- Joins a servo motor to a robot arm and lets the whole motor slide to tension its belt.
- Datum: shaft axis, x along the belt's pull, seen from the motor's rear.
- Motor side: pilot 30 h7, 2.5 mm high; two M4 x 10 screws on radius 23 at 119 and 299°, with 6 mm of grip in the motor.
- Arm side: three M4 screws at (-20.6, 19), (-15, -26.8) and (11.5, -29.9) mm. The motor must travel 4 mm along x under them.
- A tensioning tool with a 4 mm pin pushes along x at (-26.3, -0.3).
- A pulley 26.4 mm across sits ahead on the shaft. The plate should come off without removing it.
- The pilot fits closely and may stick after years of service.
- Load: 100 N of belt pull along x.
- Room: 70 x 70 mm across.
- Quantity: 5,000 a year.

Everything the plate meets lies in one plane, so it is a flat blank, laser-cut from 4 mm S235. Steel stands up to screw heads that slide on it at every tensioning. Zinc plating keeps off rust.

The laser cuts the outline and slots. The 30 mm pilot bore is finished on the mill, because it sets the shaft's place. It also clears the pulley by 1.8 mm all round, so the plate lifts off over it.

Three parallel slots, 8.5 x 4.5 mm, are cut for 4 mm of travel on M4 screws. The tool's slot is 10 x 4.2 mm and lies across them: the pin pushes on its long sides and is free along them.

With 4 mm of plate, the M4 x 10 screws keep 6 mm of grip. Two M5 threads on radius 20 take jacking screws that push the plate off a stuck pilot. About four turns of thread remain behind their countersinks.

The model, in CadQuery:

```python
"""Tensioning plate."""

from math import cos, radians, sin
import cadquery as cq

LEAD_IN = 0.3
FULL = (135, 315)
PILOT_D = 30
BOLT_R, BOLT_HOLE = 23, 4.5
PLATE_T, PLATE_TURN = 4, 16
PLATE_OUTLINE = [(22.2, 13.9), (3.5, 24.1), (-23.7, 24.1), (-30.4, 17.2), (-30.4, -12.3), (-23.8, -12.3),
                 (-23.8, -27.5), (-17.3, -34), (14.8, -34), (18.3, -30.5), (22.2, 7)]
NOTCH_CORNER, NOTCH_R = 5, 3
SLOTS = [((-20.6, 19), 8.5, 4.5, 0), ((-15, -26.8), 8.5, 4.5, 0), ((11.5, -29.9), 8.5, 4.5, 0),  # M4, 4 mm of travel
         ((-26.3, -0.3), 10, 4.2, 90)]  # for the tensioning tool
JACK_R, JACK_ANGLES, JACK_MOUTH = 20, (30, 210), 6.3


def polar(radius, angle):
    return radius * cos(radians(angle)), radius * sin(radians(angle))


def ring_of(radius, angles):
    return [polar(radius, angle) for angle in angles]


def plate_blank():
    notch = (*PLATE_OUTLINE[NOTCH_CORNER], PLATE_T / 2)
    return (
        cq.Workplane("XY")
        .polyline(PLATE_OUTLINE).close()
        .extrude(PLATE_T)
        .edges(cq.selectors.NearestToPointSelector(notch)).fillet(NOTCH_R)
    )


PLATE_SCREW_AT = ring_of(BOLT_R, [angle - PLATE_TURN for angle in FULL])

plate = (
    plate_blank()
    .faces(">Z").workplane(origin=(0, 0, 0))
    .hole(PILOT_D)
    .faces(">Z").edges(cq.selectors.RadiusNthSelector(-1)).chamfer(LEAD_IN)
)

for centre, length, width, angle in SLOTS:
    plate = plate.cut(cq.Workplane("XY").center(*centre).slot2D(length, width, angle).extrude(PLATE_T))

plate = (
    plate
    .faces(">Z").workplane(origin=(0, 0, 0))
    .pushPoints(PLATE_SCREW_AT)
    .hole(BOLT_HOLE)
    # seen from below, y runs the other way
    .faces("<Z").workplane(origin=(0, 0, 0))
    .pushPoints([(x, -y) for x, y in ring_of(JACK_R, JACK_ANGLES)])
    .cskHole(5, JACK_MOUTH, 90)  # M5, to jack the plate off the pilot
)

result = plate
```
